Between the steel output shaft of a mower's gearmotor and its glass-filled nylon wheel sits a hub, which must pass 6.5 N m at peak without crushing the plastic. The shaft is 10 mm across and ends 15.7 mm from a 12 mm shoulder; a 3 mm wide key, 12 long, stands 1.2 mm proud with its middle 8 mm from that shoulder, and an M4 thread in the shaft's end pulls the wheel on. The wheel has room for a hub up to 28 mm across and must slide off by hand for service, in wet and dirty conditions, and the yearly need is 4,000 hubs.

The key's force is 6.5 N m / 5 mm = 1,300 N. On its 9 mm of straight flank that is about 120 MPa, too much for wet nylon but well within aluminium 6061-T6. So the metal takes the key, and a larger shape drives the wheel.

That shape is a hexagon of 22.2 mm across flats and 25.7 over the corners. Spread over six flats 16 mm long, the same torque presses the plastic with only 5 to 6 MPa. Hexagon bar comes with the flats finished, so the lathe only drills, reams, bevels and parts off, and a broach cuts the keyway.

The hub is 16 mm long, 0.3 more than the shaft beyond its shoulder. The wheel's screw therefore clamps wheel, hub and shoulder together instead of bottoming on the shaft. The outer corners are bevelled over the last 2 mm to lead the wheel on.

CAD program (build123d, mm):

```python
"""Wheel hub."""

import math
from build123d import *

HUB_AF = 22.225
HUB_L = 16
HUB_BORE = 10
KEY = 3


def turned(profile):
    """A solid of revolution about z from (diameter, z) corners."""
    with BuildPart() as p:
        with BuildSketch(Plane.XZ):
            Polygon(*[(d / 2, z) for d, z in profile], align=None)
        revolve(axis=Axis.Z)
    return p.part


HUB_KEYWAY = HUB_BORE / 2 + 1.4  # DIN 6885 for a 10 shaft
HUB_CORNER = HUB_AF / math.cos(math.radians(30))
HUB_LEAD = [(HUB_CORNER + 0.4, HUB_L - 2.1), (HUB_CORNER - 3.8, HUB_L)]

with BuildPart() as p:
    with BuildSketch():
        RegularPolygon(HUB_AF / 2, 6, major_radius=False)
    extrude(amount=HUB_L)
    add(turned([(HUB_BORE + 0.6, 0), (HUB_LEAD[0][0], 0), *HUB_LEAD, (HUB_BORE, HUB_L), (HUB_BORE, 0.3)]), mode=Mode.INTERSECT)
    Box(HUB_KEYWAY, KEY, HUB_L, align=(Align.MIN, Align.CENTER, Align.MIN), mode=Mode.SUBTRACT)

result = p.part
```
